This is the outer half of a toy robot's left forearm, which bends from 0 to 90 degrees at the elbow and holds a hand that twists 30 degrees each way; it joins the inner half on the arm's middle plane, and 60,000 are needed a year. From the elbow axis on that plane, the upper arm offers a 7 mm pin, a cheek 3.6 mm outboard, a 7 by 1.5 mm O-ring to be squeezed against that cheek for friction, and a stop 6 mm wide that starts 6.15 mm above the axis and bears on both halves. The hand's 12.2 mm journal enters 47 mm below, with a flange and two keys, 4.5 mm wide, that reach 9 mm from its axis, and a child may push with 30 N at 67 mm from the elbow. The journal carries a 10 by 1.5 mm O-ring in a groove 10 mm across, which the bearing must squeeze by 20 % for friction. The inner half brings a 2.3 by 8 mm thread-forming screw, 3.7 mm behind the elbow axis and 33 mm below it, in a socket 4.8 mm wide whose floor lies 4 mm outboard. It also brings two dowels, 1.8 mm thick and 2.5 mm long: one 9 mm in front of the axis and 18 mm below it, the other 16 mm behind and 14 mm below.

30 N at 67 mm is 2.0 N m, and the elbow's stop must take it. The forearm ends in a round tongue, 15.6 mm across, notched down to 12 mm where the stop sits. The notch's ends meet the stop at 0 and 90 degrees. With both halves' tongues, 6.9 mm thick together, the contact is about 12 mm² and sees some 26 MPa, which ABS can bear.

- The tongue is 3.45 mm thick, so it has 0.15 mm of play to the cheek. A recess leaves the O-ring 1.15 mm, a squeeze of 23 %.
- Two ribs carry the tongue's load into the 1.8 mm shell.
- At the wrist, half of a 12.4 mm bearing opens into a pocket for flange and keys. The pocket's ends stop the twist.
- A cored post takes one screw, and two holes take the inner half's dowels.

It is injection moulded and opens sideways. The raised guard plates are part of the shell.

The model, in FreeCAD:

```python
"""Forearm outer left."""

import math
import FreeCAD as App
import Part
from FreeCAD import Vector

WALL = 1.8
DRAFT, RIB_DRAFT, PIN_DRAFT, SKIN_DRAFT = 1, 0.7, 0.6, 2
PILOT_D = 1.8
POST_D = 4.6
DOWEL_D, DOWEL_BOSS_D, DOWEL_LENGTH = 1.8, 3.8, 2.5
JOURNAL_D = 12.2
BEARING_D = 12.4
FLANGE_D = 14.4
BEARING_LENGTH, PAD, END_PLAY = 3.3, 5.2, 0.15
KEYS, KEY_WIDTH, KEY_REACH = (0, 180), 4.5, 9
STOP_RIBS = (4.5, 8.2)  # from and to, off the axis
HORN = 3
WRIST_Z = -47
WRIST_RANGE = (-30, 30)
ELBOW_GAP = 3.6
TONGUE_D = 15.6
TONGUE_NOTCH_D = 12
ELBOW_PIN_D = 7
ELBOW_STOP = 6
TONGUE_ROOT = 15
ELBOW_SEAT_D, ELBOW_RING_ROOM = 10.5, 1.15  # at the elbow a screw squeezes an O-ring 23 % between two faces
FOREARM = ((-44.6, -13.5, 19, 16), (-41, -15, 21.5, 17.2), (-30, -16, 23.3, 18.5), (-18, -16, 23.5, 19.2), (-10, -15.3, 22.3, 19.2), (-2, -14, 19, 18.5))
FOREARM_REAR = ((-25, -13.6), (32, -2.7), (32, 6), (-25, 6))
FOREARM_PLATE, PLATE_EDGE = (-25, -6, -41.5, -13.5), 10.5
FOREARM_GUARD = ((32, -6.5), (11, -8.5, 2), (11, -26, 30), (4, -42, 1), (32, -42))
FOREARM_SCREW, FOREARM_DOWELS, CUFF_D = (3.7, -33), ((-9, -18), (16, -14)), 26
FOREARM_JOINT = 4
Z = Vector(0, 0, 1)
WRIST_PIVOT = App.Placement(Vector(0, 0, WRIST_Z), App.Rotation(Z, 90))


def slope(degrees):
    return math.tan(math.radians(degrees))


def spot(axis, u, v, h):
    """The point at height h along an axis; u and v are the other two coordinates, in the order x, y, z."""
    return Vector(*{"x": (h, u, v), "z": (u, v, h)}[axis])


def rect(u0, u1, v0, v1):
    return [(u0, v0), (u1, v0), (u1, v1), (u0, v1)]


def outline(corners, x, grow=0):
    """A closed wire at x through corners (y, z) or (y, z, radius), moved outward by grow."""
    points = [Vector(c[0], c[1], 0) for c in corners]
    hand = math.copysign(1, sum(a.cross(b).z for a, b in zip(points, points[1:] + points[:1])))
    ways = [(b - a).normalize() for a, b in zip(points, points[1:] + points[:1])]
    bends = []
    for k, (point, corner) in enumerate(zip(points, corners)):
        come, go = ways[k - 1], ways[k]
        turn = hand * math.atan2(come.cross(go).z, come.dot(go))
        out = (come + go).normalize().cross(Z) * hand
        point = point + out * (grow / math.cos(turn / 2))
        radius = max(corner[2] + math.copysign(1, turn) * grow, 0.1) if len(corner) > 2 else 0
        run, sag = radius * abs(math.tan(turn / 2)), math.copysign(radius * (1 / math.cos(turn / 2) - 1), turn)
        bend = (point - come * run, point - out * sag, point + go * run) if radius else (point,)
        bends.append([Vector(x, p.x, p.y) for p in bend])
    edges = []
    for bend, following in zip(bends, bends[1:] + bends[:1]):
        if len(bend) > 1:
            edges.append(Part.Arc(*bend).toShape())
        edges.append(Part.makeLine(bend[-1], following[0]))
    return Part.Wire(edges)


def prism(corners, start, end, grow=0, draft=DRAFT):
    """An outline drawn from start to end along x; it narrows toward end by its draft."""
    tip = outline(corners, end, grow - slope(draft) * abs(end - start))
    return Part.makeLoft([outline(corners, start, grow), tip], True, True)


def turned(axis, at, profile):
    """A solid of revolution from (diameter, height) pairs, about the line along an axis through at."""
    across = Vector(*{"x": (0, 0.6, -0.8), "z": (-0.6, 0.8, 0)}[axis])
    ring = [(0, profile[0][1]), *profile, (0, profile[-1][1])]
    points = [spot(axis, *at, h) + across * (d / 2) for d, h in ring]
    section = Part.Face(Part.makePolygon(points + points[:1]))
    return section.revolve(spot(axis, *at, 0), spot(axis, 0, 0, 1), 360)


def rod(at, d, start, end, draft=0):
    """A pin, boss or bore along x of diameter d at start; it narrows toward end by its draft."""
    return turned("x", at, [(d, start), (d - 2 * slope(draft) * abs(end - start), end)])


def running(steps):
    """The running sums of some steps, from 0."""
    marks = [0]
    for step in steps:
        marks.append(marks[-1] + step)
    return marks


def rank(marks, value):
    """How many of the rising marks lie at or below a value."""
    return sum(m <= value for m in marks)


def spans(rows):
    return [math.hypot(b[0] - a[0], max(abs(v - u) for u, v in zip(a[1:4], b[1:4]))) for a, b in zip(rows, rows[1:])]


def fair(rows, count=240):
    """Rows at close steps, on curves that pass through the given ones and never overshoot them."""
    steps = spans(rows)
    rates = [[(v - u) / h for u, v in zip(a, b)] for a, b, h in zip(rows, rows[1:], steps)]
    slopes = [rates[0], *([2 * p * q / (p + q) if p * q > 0 else 0 for p, q in zip(a, b)] for a, b in zip(rates, rates[1:])), rates[-1]]
    marks, out = running(steps), []
    for i in range(count + 1):
        k = min(rank(marks, marks[-1] * i / count), len(steps)) - 1
        t, h = (marks[-1] * i / count - marks[k]) / steps[k], steps[k]
        out.append([(1 + 2 * t) * (1 - t) ** 2 * a + t * (1 - t) ** 2 * h * p + t * t * (3 - 2 * t) * b + t * t * (t - 1) * h * q
                    for a, b, p, q in zip(rows[k], rows[k + 1], slopes[k], slopes[k + 1])])
    return out


def between(rows, column, value):
    """The row at which a rising column has this value."""
    k = min(max(rank([r[column] for r in rows], value), 1), len(rows) - 1)
    t = min(max((value - rows[k - 1][column]) / (rows[k][column] - rows[k - 1][column]), 0), 1)
    return [a + (b - a) * t for a, b in zip(rows[k - 1], rows[k])]


def stations(rows, inset):
    """Evenly spaced rows of the surface that lies inset under the given one."""
    fine, sunk = fair(rows), []
    first, last = fine[0][0], fine[-1][0]
    for row in fine:
        s = first + inset + (row[0] - first) * (last - first - 2 * inset) / (last - first)
        level = between(fine, 0, s)
        near = [(r, math.copysign(math.sqrt(inset ** 2 - (r[0] - s) ** 2), inset)) for r in fine if abs(r[0] - s) < abs(inset)] + [(level, inset)]
        least, most = (min, max) if inset >= 0 else (max, min)
        sunk.append([s, most(r[1] + d for r, d in near), least(r[2] - d for r, d in near), least(r[3] - d for r, d in near), *level[4:]])
    run = running(spans(sunk))
    marked, count = [[m, *r] for m, r in zip(run, sunk)], max(36, round(run[-1] / 1.2))
    table = [between(marked, 0, run[-1] * i / (count - 1))[1:] for i in range(count)]
    for _ in range(3):
        table[1:-1] = [[(u + 2 * v + w) / 4 for u, v, w in zip(*three)] for three in zip(table, table[1:], table[2:])]
    return table


def hull(rows, inset=0):
    """One half of a sculpted body, from its parting plane outward, or the surface inset under it.
    A row is (along z, across y from, across y to, depth in x, fullness of the two corners, crest):
    fullness 2 is an ellipse and 6 nearly square; crest is the share of the width at which it is deepest."""
    table = stations(rows, inset)
    count = len(table)
    lean, grid = slope(SKIN_DRAFT), []
    for k, (s, a0, a1, depth, n0, n1, crest) in enumerate(table):
        top, tilt, quarters = a0 + (a1 - a0) * crest, lean * (1 - 2 * k / (count - 1)), []
        for rim, power in ((a0, n0), (a1, n1)):
            turns = [(i / 60) ** 2 * (3 - i / 30) * math.pi / 2 for i in range(61)]
            rises = [(math.sin(t) ** (2 / power) * depth, abs(math.cos(t)) ** (2 / power)) for t in turns]
            fine = [(top + (rim - top - math.copysign(min(lean * b, abs(rim - top) / 2), rim - top)) * f, b) for b, f in rises]
            stretch = max(1, abs(rim - top) / (2.5 * depth))  # keeps enough points on the rim of a shallow body
            run = running(math.hypot(q[0] - p[0], stretch * (q[1] - p[1])) for p, q in zip(fine, fine[1:]))
            marked = [[m, *p] for m, p in zip(run, fine)]
            quarters.append([between(marked, 0, run[-1] * i / 16)[1:] for i in range(17)])
        grid.append([Vector(b, a, s + tilt * b) for a, b in quarters[0] + quarters[1][-2::-1]])
    surface = Part.BSplineSurface()
    surface.approximate(grid, 3, 3, 2, 0.04, ParamType="ChordLength")
    skin = surface.toShape()
    rim0, rim1, end0, end1 = sorted(skin.Edges, key=lambda e: e.BoundBox.XLength)
    chord0, chord1 = [Part.makeLine(e.Vertexes[0].Point, e.Vertexes[-1].Point) for e in (end0, end1)]
    wires = [Part.Wire(edges) for edges in ([rim0, chord0, rim1, chord1], [end0, chord0], [end1, chord1])]
    closed = Part.Compound([skin] + [Part.Face(w) for w in wires])
    closed.sewShape()
    return Part.Solid(closed.Shells[0])


def post(at, level, reach=40):
    """The boss that a screw cuts its thread in, cored down to the wall."""
    pilot = rod(at, PILOT_D, level - 0.2, level + reach + 1, PIN_DRAFT)
    return rod(at, POST_D, level, level + reach, -RIB_DRAFT).cut(pilot)


def dowel_boss(at):
    return rod(at, DOWEL_BOSS_D, 0, 30, -RIB_DRAFT)


def dowel_hole(at):
    return rod(at, DOWEL_D + 0.15, -0.2, DOWEL_LENGTH + 0.4)


def key(turn):
    return Part.makeBox(KEY_REACH + 1, KEY_WIDTH, PAD + HORN + 3, Vector(0, -KEY_WIDTH / 2, -2)).rotated(Vector(0, 0, 0), Z, turn)


def pivot_hub(flange, horn, back):
    return turned("z", (0, 0), [(flange, -2), (flange, back), (horn, back + 0.1), (horn, PAD + HORN + 1)])


def bearing_bore(back):
    """The bore for a journal along +z, and the room behind it for its flange and keys."""
    pocket = 2 * KEY_REACH + 0.7
    return turned("z", (0, 0), [(BEARING_D, -0.6), (BEARING_D, BEARING_LENGTH), (pocket, BEARING_LENGTH + 0.16), (pocket, back)])


def bearing(place, travel):
    """The bore for a journal, and the pocket that its flange and keys sweep between the stops."""
    sweep = Part.makeCylinder(KEY_REACH + 1.5, PAD + HORN + 3, Vector(0, 0, -2), Z, travel[1] - travel[0])
    sweeps = [sweep.rotated(Vector(0, 0, 0), Z, turn + travel[0]) for turn in KEYS]
    keys = [key(turn + end) for turn in KEYS for end in travel]
    plan = pivot_hub(FLANGE_D + 0.5, JOURNAL_D + 0.5, PAD + 0.25).fuse(sweeps + keys).removeSplitter()
    return bearing_bore(PAD + 0.5).common(plan).transformed(place.toMatrix())


def stop_ribs():
    """The ribs behind the wrist bearing that carry its stops, from the seam to the shell."""
    return [prism(rect(s * STOP_RIBS[0], s * STOP_RIBS[1], WRIST_Z + BEARING_LENGTH - 1, WRIST_Z + PAD), -1, 35, draft=-PIN_DRAFT) for s in (1, -1)]


def rib(corners):
    """A rib that runs from the seam to the shell, and thickens toward it."""
    return prism(corners, -1, 35, -slope(PIN_DRAFT), -PIN_DRAFT)


def forearm_skin(inset=0):
    return hull([(z, top, bottom, outer, 2.7, 2.6, 0.46) for z, top, bottom, outer in FOREARM], inset)


def forearm_body(inset=0):
    body = forearm_skin(inset)
    if not inset:
        raised = forearm_skin(-1.1)
        plate = raised.common(prism(rect(*FOREARM_PLATE), -1, PLATE_EDGE))
        guard = raised.common(prism(FOREARM_GUARD, -1, 25))
        cuff = turned("z", (0, 0), [(CUFF_D, -43.5), (CUFF_D - 0.4, -45.5), (CUFF_D - 2.6, -45.7), (CUFF_D - 3, WRIST_Z + 0.4), (4, WRIST_Z - 0.15)])
        cuff = cuff.common(Part.makeBox(300, 600, 600, Vector(0, -300, -300)))
        body = body.fuse([plate, guard, cuff]).removeSplitter()
    return body.cut(prism(FOREARM_REAR, -1, 25, inset, -DRAFT))


def forearm_room():
    bosses = [post(FOREARM_SCREW, FOREARM_JOINT), *(dowel_boss(at) for at in FOREARM_DOWELS)]
    ribs = [rib(rect(s * (TONGUE_ROOT / 2 - 2.2), s * (TONGUE_ROOT / 2 - 1), -15, -5)) for s in (1, -1)]  # these carry the tongue into the shell
    return forearm_body(WALL).cut(bosses + stop_ribs() + ribs)


def elbow_tongue():
    thickness = ELBOW_GAP - END_PLAY
    root = prism(rect(-TONGUE_ROOT / 2, TONGUE_ROOT / 2, -11, -2), 0, thickness)
    tongue = rod((0, 0), TONGUE_D, 0, thickness, DRAFT).fuse(root).removeSplitter()
    notch = prism(rect(-10, ELBOW_STOP / 2, -ELBOW_STOP / 2, 10), 0, 4, draft=-PIN_DRAFT)
    tongue = tongue.cut(notch.cut(rod((0, 0), TONGUE_NOTCH_D, -1, 5, DRAFT)))
    pin = rod((0, 0), ELBOW_PIN_D + 0.15, -1, 4, -PIN_DRAFT)
    seat = rod((0, 0), ELBOW_SEAT_D, ELBOW_GAP - ELBOW_RING_ROOM, 5)
    return tongue.cut([pin, seat])


def make_forearm_outer_left():
    part = forearm_body().fuse(elbow_tongue()).removeSplitter()
    part = part.cut(forearm_room())
    part = part.cut(bearing(WRIST_PIVOT, WRIST_RANGE))
    return part.cut([dowel_hole(at) for at in FOREARM_DOWELS])


result = make_forearm_outer_left()
Part.show(result)
```
